Please design the bar that stiffens each side of our motion platform's base while people carry it. The base is a 9.53 mm aluminium plate. Between two corners it narrows to a band 130 mm wide, from 320 to 450 mm off the plate's centre, with a free span of about 900 mm. Lifted at mid-span with 250 N, the bare band bends almost 6 mm; keep it under 4.

The plate has five 5.5 mm holes for this bar, countersunk underneath, at 215 mm pitch about the middle of the side and 404.3 mm from the centre. The screws are M5 × 20. Near both ends of the bar the flank of a leg mount stands 397 mm from the centre, and the bar must not touch it. Use is indoors. Three go on each platform, so 180 a year.

Height gives the stiffness, so the bar stands on edge. It is a strip of 5052-H32, 904 × 20 × 9.53 mm, cut by laser from the same sheet thickness as the plate and powder coated.

The band alone has a second moment of 130 × 9.53³ / 12 = 9,400 mm⁴. The bar adds 6,350 even if it slides on the plate, which brings the sag under 250 N to 3.4 mm. As far as the screws stop that sliding, it is less; fully joined it would be about 1 mm.

Five M5 threads, 12 mm deep, are tapped into the lower edge. The screws reach 10.5 mm into them, and 2.3 mm of metal is left on each side of the thread. The outer two sit 22 mm from the ends. With its holes on the centreline, the inner face lies 399.5 mm from the plate's centre, over 2 mm clear of the mounts.

CAD program (CadQuery, mm):

```python
"""Rail, drawn lying on its side: x runs along it from its middle, y is up from its lower edge, z outward from its inner face."""

import cadquery as cq

PITCH = {3: 0.5, 4: 0.7, 5: 0.8, 6: 1, 8: 1.25}
CORE = {3: 2.5, 4: 3.3, 5: 4.2, 6: 5, 8: 6.8}
CHIP_ROOM = 1.6  # drilled hole under a blind thread, in pitches
BASE_T = 9.53
RAIL_L = 904
RAIL_H = 20
RAIL_SCREWS = 5
RAIL_PITCH = 215
RAIL_SCREW = 5
RAIL_THREAD = 12
RAIL_HOLES = [(k - (RAIL_SCREWS - 1) / 2) * RAIL_PITCH for k in range(RAIL_SCREWS)]


def drill_depth(size, thread):
    return thread + CHIP_ROOM * PITCH[size]


rail = (
    cq.Workplane("XY")
    .box(RAIL_L, RAIL_H, BASE_T, centered=(True, False, False))
    .copyWorkplane(cq.Workplane("XZ", origin=(0, 0, BASE_T / 2)))
    .pushPoints([(x, 0) for x in RAIL_HOLES])
    .cboreHole(CORE[RAIL_SCREW], RAIL_SCREW, RAIL_THREAD, depth=drill_depth(RAIL_SCREW, RAIL_THREAD))
)

result = rail
```
